The robot's rear bumper floats on four studs, and each slides in a guide fixed to the skirt: 200 guides a year. Measure along the stud from the bumper's inner face. The skirt is 3 mm thick and has a 29.4 mm hole. Its hollow inner face crosses the axis at 29 mm and leans 17.8 degrees from square. The stud is 8 mm thick; its foot, 22 mm across, ends at 9.5 and must be stopped after 22 mm of travel. A spring, 15 mm across, sits round the stud from 5 to 43 mm and pushes with 5 to 20 N. At rest a 30 mm washer on the stud's end pulls up against the guide at 51 mm. It also presses a microswitch (20 x 10 x 6.4 mm, screws 9.5 mm apart), centred 21.5 mm off the axis at 43.5 mm.

One piece has to meet a leaning, hollow skirt and still hold a straight bore, a spring seat and a switch. Printed in nylon powder, that needs no assembly. A 29 mm spigot centres the guide in the skirt's hole, and a 37 mm flange, shaped to the skirt's inner face, is bonded behind it. That bond carries the spring's 20 N, and any harder blow once the stud's foot lands. A 25 mm mouth lets the stud's foot in and ends at 31.5 mm, which stops it after exactly 22. Behind that, a 16.5 mm pocket holds the spring down to 43 mm, and a 10 mm bore guides the stud to the end at 51. The 2 mm of play keeps the stud free when the bumper is hit at one corner. An 8 mm fin takes the switch's screws.

The model, in build123d:

```python
"""Rear guide."""

import math
from build123d import *

CUT, KEEP = Mode.SUBTRACT, Mode.INTERSECT
UP = (0, 0, 1)
FRONT = (0, -1, 0)
BACK = (0, 1, 0)
RIGHT = (-1, 0, 0)
SIDES = (1, -1)  # left, right
WALL = 3
BOND = 0.15  # adhesive between covers
LAP = WALL + BOND  # depth of the skirt's outer face under the robot's outer skin
BUMPER_OUT, BUMPER_STROKE = -10, 22  # depth of the bumper's outer face under that skin, negative as it stands proud, and its travel; its switches open after 1.5, which leaves the 20 in which the robot stops from creeping
REAR_STAND_OFF = 15  # the rear bumper stands so much further off its skirt, to have room for its travel
STUD_FOOT = (22, 9.5)
STUD_SEAT = 5
REAR_STUD_L = 51
SKIRT_SEAT = (17.8, 120)
GUIDE_D = 21
GUIDE_BORE = 10
GUIDE_SPIGOT = 29
GUIDE_FLANGE = 37
BUMPER_SPRING_D = 15
BUMPER_SPRING_L = 38
SWITCH, SWITCH_PITCH, SWITCH_LEVER, SWITCH_AT = (20, 10, 6.4), 9.5, 2.5, (2, 21.5)  # DIN 41635 B, its lever pressed home; the last is from the stud's axis


def at(origin, z=UP, x=None):
    return Plane(origin, x_dir=x, z_dir=z).location if x else Plane(origin, z_dir=z).location


def outline(corners):
    """A face through corners (x, y) or (x, y, radius)."""
    runs = []
    for before, corner, after in zip(corners[-1:] + corners[:-1], corners, corners[1:] + corners[:1]):
        p = Vector(*corner[:2])
        a, b = (Vector(*before[:2]) - p).normalized(), (Vector(*after[:2]) - p).normalized()
        half, r = math.radians(a.get_angle(b)) / 2, corner[2] if len(corner) > 2 else 0
        runs.append((p + a * (r / math.tan(half)), p + (a + b).normalized() * (r / math.sin(half) - r), p + b * (r / math.tan(half))) if r else (p,))
    edges = []
    for run, following in zip(runs, runs[1:] + runs[:1]):
        edges += [Edge.make_three_point_arc(*run)] if len(run) > 1 else []
        edges += [Edge.make_line(run[-1], following[0])] if (run[-1] - following[0]).length > 1e-6 else []
    return facing_up(Face(Wire(edges)))


def facing_up(face):
    return face if face.normal_at().Z > 0 else -face


def oblong(w, h, r=0, x=0, y=0):
    return outline([(x + u * w / 2, y + v * h / 2, r) for u, v in ((1, -1), (1, 1), (-1, 1), (-1, -1))])


def disc(d, x=0, y=0):
    return Face(Wire.make_circle(d / 2, Plane((x, y, 0))))


def prism(face, low, high, plane=Plane.XY):
    return Solid.extrude(plane.offset(low) * face, plane.z_dir * (high - low))


def pad(face, low, high, plane=Plane.XY, mode=Mode.ADD):
    add(prism(face, low, high, plane), mode=mode)


def block(x, y, z, r=0, mode=Mode.ADD):
    pad(oblong(abs(x[1] - x[0]), abs(y[1] - y[0]), r, sum(x) / 2, sum(y) / 2), *z, mode=mode)


def peg(d, start, along, length):
    return Solid.make_cylinder(d / 2, length, Plane(start, z_dir=along))


def rod(d, start, along, length, mode=Mode.ADD):
    add(peg(d, start, along, length), mode=mode)


def bores(d, places, low, high):
    add([peg(d, (x, y, low), UP, high - low) for x, y in places], mode=CUT)


GUIDE_MOUTH, GUIDE_SEAT, SPRING_POCKET = STUD_FOOT[1] + BUMPER_STROKE, STUD_SEAT + BUMPER_SPRING_L, BUMPER_SPRING_D + 1.5


def inside_of(z, slant, radius):
    """What lies behind a cover's hollow face, which crosses a stud's axis at z."""
    return Pos(0, 0, z) * Rot(0, slant, 0) * Solid.make_sphere(radius, Plane((0, 0, radius), x_dir=UP, z_dir=BACK))


SWITCH_SCREWS = [(s * SWITCH_PITCH / 2, -2) for s in SIDES]


def switch_place(end):
    """On the fin of a guide that ends at that height, with its lever under the stud's washer."""
    return at((*SWITCH_AT, end - SWITCH_LEVER - SWITCH[1] / 2), RIGHT, FRONT)


def guide_tube(end, bore):
    """A cup for the spring, the stud's bore behind it, and a fin for the switch."""
    x, y = SWITCH_AT
    rod(GUIDE_D, (0, 0, GUIDE_MOUTH), UP, end - GUIDE_MOUTH)
    block((x, x + 8), (0, y + SWITCH[0] / 2), (end - 15, end - 1))
    bores(SPRING_POCKET, [(0, 0)], GUIDE_MOUTH, GUIDE_SEAT)
    pad(bore, GUIDE_SEAT, end, mode=CUT)
    for u, v in SWITCH_SCREWS:
        pad(disc(1.7, u, v), -8, 0, Plane(switch_place(end)), CUT)


skirt = REAR_STAND_OFF + (LAP - BUMPER_OUT) / math.cos(math.radians(SKIRT_SEAT[0])) + BOND
with BuildPart() as part:  # its spigot enters a hole of the skirt, and its flange is bonded behind it
    rod(GUIDE_FLANGE, (0, 0, 0), UP, REAR_STUD_L - 13)
    add(inside_of(skirt, *SKIRT_SEAT), mode=KEEP)
    add(peg(GUIDE_SPIGOT, (0, 0, 0), UP, REAR_STUD_L - 14) & inside_of(skirt - WALL, *SKIRT_SEAT))
    bores(STUD_FOOT[0] + 3, [(0, 0)], 0, GUIDE_MOUTH)
    guide_tube(REAR_STUD_L, disc(GUIDE_BORE))

result = part.part
```
